A steered front wheel of a small rover turns on a vertical M5 pin, and this part holds the pin's upper end, 30 mm outboard of the middle of a 20 mm frame rail. It stands on the 4 mm deck over that rail, whose slot takes M5 nuts and whose outer edge is 10 mm from the rail's middle; from below comes a steel thrust ring with a flange 14 across, which seats 9.5 mm below the deck's top, and a shank 7 across and 4 long, on which the pin's lock nut (8 across flats) tightens. In a kerb drop the ring pushes up with 310 N and inboard with 260 N, the tyre's inner face swings past 19 mm from the pin, and six parts a year must stand sun at 40 °C.

Six a year, with a step and a nut pocket, suit printing. PETG stands the sun better than PLA. The block is printed upside down on its flat top, nearly solid.

It sits 16 mm high on the deck and steps down 9.5 mm beyond the deck's edge to meet the ring. The flange presses on 113 mm², so 310 N gives 2.7 MPa. The floor under the nut is 4 mm, as long as the ring's shank, so the nut clamps steel and not plastic. A hexagon 8.4 across flats keeps the nut from turning.

Two M5 screws, 22 apart, stand over the rail. About the block's inner edge, 8 mm behind them, the drop gives 310 × 38 − 260 × 9.5 = 9.3 N m, or about 580 N a screw. The nose ends 9 mm beyond the pin, clear of the tyre.

The model, in FreeCAD:

```python
"""Upper support. The red block on the deck's edge; it holds the kingpin's nut. Y points outboard."""

import math

import FreeCAD as App
import Part
from FreeCAD import Vector

CLEAR = {3: 3.4, 4: 4.5, 5: 5.5, 8: 9}
FRAME_W = 300
RAIL = 20
RAIL_Y = (FRAME_W - RAIL) / 2
KINGPIN_Y = 170
REACH = KINGPIN_Y - RAIL_Y
SUPPORT_W, SUPPORT_PITCH, SUPPORT_NOSE = 35, 22, 9
UPPER_H, UPPER_DROP, UPPER_FLOOR, POCKET_W, UPPER_BLEND, UPPER_EDGE = 16, 9.5, 4, 22, 8, 0.8
PRINT_PLAY = 0.2
THRUST_SHANK = 7
NUT = {3: (5.5, 2.4), 4: (7, 3.2), 5: (8, 4.7), 8: (13, 6.8)}  # ISO 4032: across flats, height


def disc(d, z0, z1, x=0, y=0):
    """A cylinder along Z between two heights."""
    return Part.makeCylinder(d / 2, z1 - z0, Vector(x, y, z0))


def prism(points, direction):
    """A closed outline, extruded."""
    return Part.Face(Part.makePolygon(points + points[:1])).extrude(direction)


nose, lip = REACH + SUPPORT_NOSE, RAIL / 2 + 11

outline = [(-8, 0), (lip, 0), (lip, -UPPER_DROP), (nose, -UPPER_DROP), (nose, 0), (nose - 12, 12), (lip, UPPER_H), (-8, UPPER_H)]
side = prism([Vector(-SUPPORT_W / 2, y, z) for y, z in outline], Vector(SUPPORT_W, 0, 0))
bends = sorted(side.Edges, key=lambda e: e.CenterOfMass.distanceToPoint(Vector(0, lip, UPPER_H)))[:2]
side = side.makeFillet(UPPER_BLEND, bends)

w = SUPPORT_W / 2
outline = [(-w, -8), (w, -8), (w, nose - 5), (w - 5, nose), (5 - w, nose), (-w, nose - 5)]
plan = prism([Vector(x, y, -UPPER_DROP) for x, y in outline], Vector(0, 0, UPPER_DROP + UPPER_H))
plan = plan.makeFillet(3, [e for e in plan.Edges if e.CenterOfMass.y < -7.9 and e.BoundBox.ZLength > 1])
support = side.common(plan).removeSplitter()

# The upper rim, without the edges that run across the top
crown = []
for e in support.Edges:
    c, box = e.CenterOfMass, e.BoundBox
    upright = max(box.XLength, box.YLength) < 0.01
    across = abs(c.x) < 0.01 and c.y > 0
    if c.z > 1 and not upright and not across:
        crown.append(e)
support = support.makeFillet(UPPER_EDGE, crown)

pocket = Part.makeBox(POCKET_W, 20, UPPER_H, Vector(-POCKET_W / 2, REACH - 4, 0))
pocket = pocket.makeFillet(2, [e for e in pocket.Edges if e.BoundBox.ZLength > 1])

nut_r = (NUT[5][0] / 2 + 0.2) / math.cos(math.pi / 6)
corners = [
    Vector(nut_r * math.cos(i * math.pi / 3), REACH + nut_r * math.sin(i * math.pi / 3), UPPER_FLOOR - UPPER_DROP)
    for i in range(6)
]
nut = prism(corners, Vector(0, 0, UPPER_H + UPPER_DROP))

support = support.cut(pocket)
support = support.cut(nut)
support = support.cut(disc(THRUST_SHANK + PRINT_PLAY, -UPPER_DROP, 0, y=REACH))
for x in (-SUPPORT_PITCH / 2, SUPPORT_PITCH / 2):
    support = support.cut(disc(CLEAR[5], 0, UPPER_H, x))

result = support.removeSplitter()
Part.show(result)
```
